The gas space of our circuit-breaker pole is closed from below by a stiff round plug, 130 mm across and flush with the housing's underside. The plate to design holds that plug in. Yearly need: 3,000.

Positions are from the pole's axis, x toward the contact arms and y to the left when looking along x, head up.

- Housing: foot 148 mm along x by 144 mm, with four M8 threads at x and y ±53 mm.
- Burst disc in the plug at (−16, 12): 62 mm opening, in a holder 67.8 mm across where it meets the plate. It opens downward in petals that stay attached, and nothing may catch them.
- Fill valve at (10, −38): an M14 shank passes through, and a 26 mm nut clamps plug and plate together.

The gas is at 2.8 bar and can reach 13.2 bar before the disc bursts. The pole may be 170 mm wide along y. The plate is earthed by the truck's frame and lives indoors, with dust and some condensation.

At 13.2 bar the plug pushes with 1.32 × 13,270 mm² = 17.5 kN, or 4.4 kN a bolt. The plug itself is stiff, so the plate only has to pass this load to the bolts. Under 16 mm washers it spans about 2 mm between washer and plug edge. That allows 3 mm sheet; a pressure test must confirm it.

I use S235, laser-cut, bent and zinc-plated against condensation. Steel also gives an earth path to the truck's frame.

Four rims, 13.5 mm deep overall, stiffen the edges between bolts 106 mm apart. The corners are left open so that each rim bends freely. The 9 mm bolt holes stay at least 7.5 mm from the start of a bend, which keeps them round.

The window is 66 mm across. That clears the 62 mm opening by 2 mm all round for the petals, yet still backs the holder's edge by 0.9 mm. The valve passes through a 14.5 mm hole, with 16 mm of sheet left between it and the window.

The part in build123d (millimetres):

```python
"""Base plate."""

from build123d import *

PLATE_T, PLATE_X, PLATE_Y, BEND_R = 3, 75, 71, 3
RIM_H, RIM_STEP, RIM_FOOT = 13.5, 1, 21
LONG_RIM, SHORT_RIM = 127, 110
RIMS = [(0, PLATE_X, SHORT_RIM), (90, PLATE_Y, LONG_RIM), (180, PLATE_X, SHORT_RIM), (270, PLATE_Y, LONG_RIM)]
BOLT_SPACING, NOTCH_X, NOTCH_D = 106, 7, 7
WINDOW_D, WINDOW_AT = 66, (-16, 12)
VALVE_AT = (10, -38)
VALVE_HOLE = 14.5
M8_CLEAR = 9
BASE_HOLES = GridLocations(BOLT_SPACING, BOLT_SPACING, 2, 2).locations

with BuildPart() as plate:
    bend = BEND_R + PLATE_T
    with BuildSketch():
        quarter = [(PLATE_X - bend, SHORT_RIM / 2), (LONG_RIM / 2, PLATE_Y - bend)]
        half = quarter + [(-x, y) for x, y in quarter[::-1]]
        Polygon(*half, *[(-x, -y) for x, y in half], align=None)
    extrude(amount=-PLATE_T)
    # four rims, each standing on its two ends
    for turn, reach, length in RIMS:
        across = Plane.XZ.rotated((0, 0, turn))
        with BuildSketch(across):
            with Locations((reach - bend, -bend)):
                Circle(bend)
                Circle(BEND_R, mode=Mode.SUBTRACT)
                Rectangle(bend, bend, align=Align.MIN, mode=Mode.INTERSECT)
            with Locations((reach, -bend)):
                Rectangle(PLATE_T, RIM_H - bend, align=Align.MAX)
        extrude(amount=length / 2, both=True)
        with BuildSketch(across):
            with Locations((reach, -RIM_H)):
                Rectangle(2 * bend, 2 * RIM_STEP)
        extrude(amount=length / 2 - RIM_FOOT, both=True, mode=Mode.SUBTRACT)
    with Locations((NOTCH_X, PLATE_Y, RIM_STEP - RIM_H)):
        Cylinder(NOTCH_D / 2, 2 * bend, rotation=(90, 0, 0), mode=Mode.SUBTRACT)
    for places, d in ((BASE_HOLES, M8_CLEAR), ([WINDOW_AT], WINDOW_D), ([VALVE_AT], VALVE_HOLE)):
        with Locations(places):
            Hole(d / 2)

result = plate.part
```
